Please design the lifting point for a 3,200 kg machine. Four of them sit on the outer faces of its two upright 25 mm side walls, so 160 a year, all alike.

The slings end in hooks up to 45 mm thick at the tip. Assume that two points take everything: 18 kN each, leaning up to 30° inward from upright.

Measured from the centre of the hook's opening: at the front pair the wall reaches 85 mm up and 157 mm down. On top of it stands a pivot bearing, flush with the wall's outer face, up to about 200 mm. The machine's round faceplate hangs over the front pair 325 mm up when it is level, and leaves them free when it is tilted upright. The walls' outer faces are 1,300 mm apart. At the rear pair the wall ends 20 mm below the centre and carries on downward. Nothing may stand out more than 135 mm from the wall. The points stay on for good and are painted with the machine.

The eye is a plate standing square to the wall, laser-cut from 25 mm S355, tumbled so that its edges don't cut slings or hands, and welded along one edge.

The hole is 60 mm, which passes a 45 mm hook with room to swing. At the front pair, though, a sling can't lean inward by the 30° asked for: from 64 mm out it would cross the wall's plane 64 / tan 30° = 111 mm up, and so bear on the pivot bearing. Even an eye that used all 135 mm would not clear it. The machine is therefore lifted with its faceplate tilted upright, from a spreader beam that holds the slings 1,300 + 2 x 64 = 1,428 mm apart, so that they don't lean inward. The upright faceplate reaches 905 mm above the front pair, so the beam hangs at least 1 m above it. All this goes into the lifting plan. A rim of 28 mm surrounds the hole. The centre lies 64 mm from the wall, so the eye ends 122 mm out.

An upward pull out there tries to peel the lower end off the wall. The welded edge therefore runs far down, 125 mm below the centre, but only 35 mm above. Straight sides run from its ends to the rim.

The rear pair is the harder case, because only 105 mm of the edge meets the wall. At the 30° asked for, upright and inward pull together give about 1.7 kN m there, and 1.7e6 / (25 x 105² / 6) = 37 MPa. That leaves plenty for a jerk or a sling that pulls askew.

CAD program (FreeCAD, mm):

```python
"""Lifting eye. The edge that is welded to the wall lies on x = 0."""

import math
import FreeCAD as App
import Part
from FreeCAD import Vector

PLATE = 25  # thickness of the eye, and of the walls
EYE_R, EYE_HOLE, EYE_OUT, EYE_UP, EYE_DOWN = 58, 60, 64, 35, 125  # a spreader beam holds the slings upright, EYE_OUT from the walls


def polar(radius, angle):
    return radius * math.cos(math.radians(angle)), radius * math.sin(math.radians(angle))


def eye_tangent(height, hand):
    """Where the line from the welded edge touches the eye's rim."""
    away = math.hypot(EYE_OUT, height)
    angle = math.degrees(math.atan2(height, -EYE_OUT) - hand * math.acos(EYE_R / away))
    x, y = polar(EYE_R, angle)
    return Vector(EYE_OUT + x, y, 0)


upper, lower = eye_tangent(EYE_UP, 1), eye_tangent(-EYE_DOWN, -1)
sides = Part.makePolygon([upper, Vector(0, EYE_UP, 0), Vector(0, -EYE_DOWN, 0), lower])
rim = Part.Arc(lower, Vector(EYE_OUT + EYE_R, 0, 0), upper).toShape()
profile = Part.Face(Part.Wire(sides.Edges + [rim]))
eye = profile.extrude(Vector(0, 0, PLATE))
eye = eye.cut(Part.makeCylinder(EYE_HOLE / 2, PLATE, Vector(EYE_OUT, 0, 0)))

result = eye
Part.show(result)
```
